The cap closes the back of a moulded mains outlet and keeps three spring contacts in place. Its datum is the middle of the outlet body's open end. There the body, in flame-retardant polycarbonate, measures 35.5 × 25.5 mm outside and 32.8 × 22.8 mm inside, with cross partitions and an open bay 5.2 mm long at each short end.

The contacts' feet lie flush with the open end. Their tails, 1 mm thick with forks 5.2 mm wide, curve out of the bays and run straight back at x = -14.1, y = ±6.35 and at x = 14.1, y = 0. Bus wires cross them from 7 mm behind the datum. Pushing a plug in presses the feet against the cap with up to 130 N in all, and the outlet is never opened again. Eight go into each of 30,000 power strips a year, so 240,000.

Since the outlet is never opened, the cap can be welded on. It is moulded in the body's own polycarbonate, which ultrasonic welding needs, in a plain two-plate tool.

The plate is 1.5 mm thick and follows the body's outline. A ridge 0.7 mm wide and 0.3 mm high runs under the middle of the outer wall and starts the melt. About 116 mm of it at full width gives 81 mm², so 130 N loads the weld with 1.6 MPa. More ridges under the partitions shut the chambers off from each other and bed the contacts' feet.

Two spigots, 1.8 mm high, enter the end bays with 0.15 mm of play a side and locate the cap before the weld. Three slots of 3.6 × 6 mm let the forks through with 0.4 mm to spare at each edge, and are long enough for the curve of the tails.

The model, in FreeCAD:

```python
"""Outlet cap."""

import math
import FreeCAD as App
import Part
from FreeCAD import Vector

BLADE_X, BLADE_Y, EARTH_OFF = -5.2, 12.7 / 2, 11.9
EARTH_X = BLADE_X + EARTH_OFF
POLES = [(BLADE_X, BLADE_Y), (BLADE_X, -BLADE_Y), (EARTH_X, 0)]  # line, neutral, earth
BODY_L, BODY_W, BODY_H, WALL, DRAFT = 36, 26, 23, 1.4, 0.6
INSIDE_L = 32.8
INSIDE_W = 22.8
CHAMBER_L = 9.2
PARTITION = 1.8
CHAMBER_END = CHAMBER_L / 2 - BLADE_X
PARTITION_X = BLADE_X + (CHAMBER_L + PARTITION) / 2
SEAT_X = 3.6
CAP_T, SPIGOT_T, SPIGOT_H, CAP_PLAY = 1.5, 1.2, 1.8, 0.3
RIDGE_W, RIDGE_H = 0.7, 0.3
STRIP = 1
KNEE_R = 3
STUB = 1.4
BLADE = {"width": 8}
TAIL_X = BLADE["width"] / 2 - BLADE_X + STUB + KNEE_R + STRIP / 2
FORK_W = 5.2


def rounded_rect(length, width, radius, z):
    x, y = length / 2 - radius, width / 2 - radius
    arcs = [
        Part.makeCircle(radius, Vector(cx, cy, z), Vector(0, 0, 1), start, start + 90)
        for cx, cy, start in ((x, y, 0), (-x, y, 90), (-x, -y, 180), (x, -y, 270))
    ]
    edges = []
    for arc, following in zip(arcs, arcs[1:] + arcs[:1]):
        edges += [arc, Part.makeLine(arc.lastVertex().Point, following.firstVertex().Point)]
    return Part.Wire(edges)


def tapered_block(length, width, radius, height, angle):
    inset = abs(height) * math.tan(math.radians(angle))
    base = rounded_rect(length, width, radius, 0)
    end = rounded_rect(length - 2 * inset, width - 2 * inset, radius - inset, height)
    return Part.makeLoft([base, end], True, True)


def ridge(x, length, width):
    """Straight ridge with 45 degree flanks, centred on (x, 0)."""
    wires = []
    for z in (0, RIDGE_H):
        dx, dy = length / 2 - z, width / 2 - z
        wires.append(Part.makePolygon([
            Vector(x - dx, -dy, z),
            Vector(x + dx, -dy, z),
            Vector(x + dx, dy, z),
            Vector(x - dx, dy, z),
            Vector(x - dx, -dy, z),
        ]))
    return Part.makeLoft(wires, True, True)


taper = 2 * BODY_H * math.tan(math.radians(DRAFT))
cap = tapered_block(BODY_L - taper, BODY_W - taper, 1.3, -CAP_T, 2)

# ridge that starts the ultrasonic weld, under the middle of the body's wall
outer, inner = (
    tapered_block(BODY_L - taper - inset, BODY_W - taper - inset, 1.6 - inset / 2, RIDGE_H, angle)
    for inset, angle in ((WALL - RIDGE_W, 45), (WALL + RIDGE_W, -45))
)
cap = cap.fuse(outer.cut(inner))

# ridges under the partitions, which shut the chambers and bed the contacts' feet
bay_wall = CHAMBER_END + WALL / 2
for x in (-bay_wall, PARTITION_X - RIDGE_W, bay_wall):
    cap = cap.fuse(ridge(x, RIDGE_W, BODY_W - taper - WALL))
cap = cap.fuse(ridge((SEAT_X - bay_wall) / 2, bay_wall + SEAT_X, RIDGE_W))

# spigots that locate it in the two bays
spigot = tapered_block(SPIGOT_T, INSIDE_W - CAP_PLAY, 0.55, SPIGOT_H, 2)
spigot_x = (INSIDE_L - SPIGOT_T - CAP_PLAY) / 2
for x in (-spigot_x, spigot_x):
    cap = cap.fuse(spigot.translated(Vector(x, 0, 0)))

# slots for the tails
near, far = CHAMBER_END + WALL, TAIL_X + STRIP / 2 + 0.2
slot_l, slot_w = far - near, FORK_W + 0.8
for x, y in POLES:
    slot_x = math.copysign((near + far) / 2, x)
    corner = Vector(slot_x - slot_l / 2, y - slot_w / 2, -CAP_T)
    cap = cap.cut(Part.makeBox(slot_l, slot_w, CAP_T, corner))

result = cap.removeSplitter()
Part.show(result)
```
